- Stops a 30 mm pivot pin from turning or creeping out of its wall. A rocker of a factory vehicle swings 3 degrees either way on the pin.
- Datum: the pin's axis, on the wall's outer face.
- The pin stands 16 mm out of the wall. Directly at the wall it has a slot 6.4 mm wide, whose flat floor is 10 mm from the axis.
- The wall is 8 mm steel with two M6 threads, 18 mm to either side of the axis and 30 mm above it.
- The pin carries up to 14 kN. Friction in its bushes can turn it with about 32 N m.
- It must come off with a hand tool when the pin is drawn.
- Dusty indoor air. 450 a year.

A plate that drops into the pin's slot locks both motions at once: its faces hold the pin lengthwise, and its lower edge lies along the flat and stops it turning. The plate is 6 mm thick in the 6.4 mm slot, and its edge stands 0.2 mm off the flat, so it goes in without fitting.

The flat is 22 mm long. A turning pin pushes with its end, 11 mm off centre: 32 N m / 0.0112 m = 2.9 kN. The nearer M6 screw takes at most 2.3 kN of that, about 115 MPa on its 20 mm² core.

The outline is 60 x 31.8 mm with 3 mm corners and two 6.6 mm holes. It is laser cut from S235, tumbled to take off the sharp edges, and zinc plated.

The model, in CadQuery:

```python
"""Keeper."""

import cadquery as cq

KEEPER_T = 6
KEEPER_FLAT = 10
KEEPER_SCREWS = [(-18, 30), (18, 30)]
CLEAR = {3: 3.4, 4: 4.5, 5: 5.5, 6: 6.6, 8: 9, 10: 11, 12: 13.5, 16: 18.5}


def window(u0, v0, u1, v1, r, t):
    return (
        cq.Workplane("XY")
        .center((u0 + u1) / 2, (v0 + v1) / 2)
        .rect(abs(u1 - u0), abs(v1 - v0))
        .extrude(t)
        .edges("|Z")
        .fillet(r)
    )


keeper = window(-30, KEEPER_FLAT + 0.2, 30, 42, 3, KEEPER_T)
holes = cq.Workplane("XY").pushPoints(KEEPER_SCREWS).circle(CLEAR[6] / 2).extrude(KEEPER_T)

result = keeper.cut(holes)
```
